A vacuum line enters an elbow through a flange, runs along a level leg and turns down into an upright one. Design the level leg; 200 are needed a year.

Measure z from the flange's shoulder, along the leg toward the turn. +x points down, the way the upright leg runs.

- Flange end: a socket 102.1 mm across and 5.5 mm deep, with its shoulder at z = 0. The opening past the shoulder is 97.4 mm.
- Turn: the axes cross at z = 123.5 mm, at 90 degrees. The upright leg will be cut from the same stock as this one, and ends in a plane at 45 degrees to both axes.
- No step in the bore at either end.
- Stock may be up to 0.38 mm over its nominal diameter.
- Atmosphere outside with vacuum inside; at times 1.5 bar inside, with a 1,425 N push along the axis.
- Baked at 150 °C, and joined leak-tight at both ends.

Stock 4 inch tube suits both ends. At 101.6 mm outside it enters the socket even when 0.38 mm oversize, and a 2.1 mm wall gives the 97.4 mm bore that runs flush past the shoulder. I use 304L, which can be welded and baked bare.

One end is square, to sit on the shoulder. The other is cut at 45 degrees through the crossing of the axes, so two equal tubes meet edge to edge all round. The leg is 123.5 mm long on its axis, 174.3 mm along the top and 72.7 mm underneath.

Away from the mitre, the push puts about 2 MPa on 656 mm² of wall, and 1.5 bar adds 0.15 × 97.4 / (2 × 2.1) = 3.5 MPa of hoop stress. A long tube of this section would collapse near 40 bar from outside, against 1 bar here.

Sawing alone is not enough for the mitre: the cut is 143.7 mm long, so a saw that strays half a degree opens a gap of 143.7 × tan 0.5° = 1.3 mm, too wide for a leak-tight butt weld in a 2.1 mm wall. The square end is faced first; the mitre is then sawn about 1 mm long and milled to length from that end, true to 0.2 mm.

The part in FreeCAD (millimetres):

```python
"""Mitred tube. The square end lies on z = 0, and the long side toward -x."""

import FreeCAD as App
import Part
from FreeCAD import Vector

TUBE_D = 101.6
WALL = 2.1
MITRE = 45
BORE = TUBE_D - 2 * WALL
LIP = 2  # the shoulder that stops the tube, thin enough to fuse with its wall
RECESS_DEPTH = 4.5
CLAMP_SEAT = RECESS_DEPTH + LIP
REACH = 130
LEVEL_L = REACH - CLAMP_SEAT
length = LEVEL_L

tube = Part.makeCylinder(TUBE_D / 2, length + TUBE_D)
tube = tube.cut(Part.makeCylinder(BORE / 2, length + TUBE_D))

waste = Part.makeBox(4 * TUBE_D, 4 * TUBE_D, 2 * TUBE_D, Vector(-2 * TUBE_D, -2 * TUBE_D, 0))
mitre_plane = App.Placement(Vector(0, 0, length), App.Rotation(Vector(0, 1, 0), MITRE))
tube = tube.cut(waste.transformed(mitre_plane.toMatrix()))

result = tube
Part.show(result)
```
